Inside a dryer, a tall sheet-metal panel carries the compressed-air parts. It stands on its own bolted foot, but its top would sway when someone pushes a hose home. Design the piece that ties the top to the frame.

- Frame: a steel rail with a flat upright side face, 152 high. Parts may be welded to it before painting.
- Panel: 3 mm sheet, square to that face. Its near edge is 24 from the rail.
- The panel has one 11 mm hole, 72 from the rail's face and 67 above the rail's lower edge, for an M8 bolt put in from the front.
- The back of the panel cannot be reached with a spanner.
- Load: 150 N by hand, square to the panel, at the bolt.
- Dry indoor air.
- 25 a year.

No spanner reaches behind the panel, so the thread has to be in the tab itself. That asks for plate rather than sheet: 5 mm S235 gives an M8 thread four turns.

The tab is a flat piece, 88 × 40 mm, laser-cut, drilled and tapped. One short edge is welded to the rail, and its face lies against the panel's back. The hole is 72 mm from the weld, with 16 mm of plate beyond its centre. The two free corners are rounded to 8 mm.

The hand load bends it at the weld: 150 × 72 ÷ (40 × 5² ÷ 6) = 65 MPa, well under the steel's 235. A fold or a rib would gain nothing here.

The panel's 11 mm hole leaves 1.5 mm each way round the bolt, which covers the error in where the tab is welded.

The model, in build123d:

```python
"""Air panel tab. It is welded on along x = 0."""

from build123d import *

WIDTH = 1220
RAIL_D = 76
INSIDE_W = WIDTH - 2 * RAIL_D
AIR_X = -385
AIR_TAB, AIR_TAB_T, AIR_TAB_BOLT = (88, 40), 5, (77, 1075)  # it steadies the panel's top on the middle rail
CUT = Mode.SUBTRACT


def holes(d, points=((0, 0),)):
    with Locations(*points):
        Circle(d / 2, mode=CUT)


with BuildPart() as tab:
    with BuildSketch():
        Rectangle(*AIR_TAB, align=(Align.MIN, Align.CENTER))
        fillet(vertices().group_by(Axis.X)[-1], 8)
        holes(8, [(INSIDE_W / 2 + AIR_X - AIR_TAB_BOLT[0], 0)])
    extrude(amount=AIR_TAB_T)

result = tab.part
```
